A small check valve lets purge gas through a wafer pod one way, and this is its moving part. Datum: the valve's foot, heights along its axis.

- It closes on a rubber lip at 3.1, 8.3 to 8.9 across, round an 8 mm opening.
- The chamber round it is 11.6 across there.
- A cap with its underside at 9 is 1.5 thick and has a 2.2 mm hole on the axis. There is room through the hole up to 14.5.
- A coil spring, 5.2 outside and 4.8 inside, pushes from the cap; it is 4.7 long with the valve shut.
- Opening takes only 0.019 N, in both upright and inverted valves, so weight matters.
- Lift 1.5 mm, then a firm stop that does not crush the spring. Flow 2.5 l/min.
- It must reseat by itself every time. Traces of HF and chlorine.
- Yearly need: 120,000.

Weight shifts the opening pressure up in one valve and down in the inverted one, so the part is small and of polypropylene, which also stands the acids. At about 0.15 g it weighs 0.0015 N, under a tenth of the spring's force. It is injection moulded, parted at the back of the disc so that no flash lies on the sealing face.

The disc is 9.6 mm across and 1.2 thick, and covers the lip with 0.35 mm to spare all round. A tapered nose, 0.8 mm deep, leads it back into the opening. At full lift the gap at the lip is 8.6 x pi x 1.5 = 40.5 mm².

A boss 4.2 mm across centres the spring. Its shoulder at 7.5 meets the cap after 1.5 mm, which leaves the spring 3.2 mm long. The 2 mm stem runs in the 2.2 mm hole and stays in it when shut, ending at 11.5.

CAD program (OpenSCAD, mm):

```openscad
// Poppet. Its nose leads it back on to the seat.

$fn = 96;

VALVE_H = 13;
VALVE_SEAT = 8;
VALVE_LIFT = 1.5;
CAP_Z = 9;
STEM_D = 2;
POPPET_Z = 3.1;
POPPET_T = 1.2;
COIL_D = 5.2;
COIL_WIRE = 0.2;

r = VALVE_SEAT / 2 + 0.8;
top = POPPET_Z + POPPET_T;
stop = CAP_Z - VALVE_LIFT;
end = VALVE_H - VALVE_LIFT;
guide = COIL_D / 2 - COIL_WIRE - 0.3;

rotate_extrude()
    polygon([
        [0, POPPET_Z - 0.8],
        [r - 2, POPPET_Z - 0.8],
        [r - 1, POPPET_Z],
        [r, POPPET_Z],
        [r, top],
        [guide, top],
        [guide - 0.5, stop],
        [STEM_D / 2, stop],
        [STEM_D / 2 - 0.05, end],
        [0, end]
    ]);
```
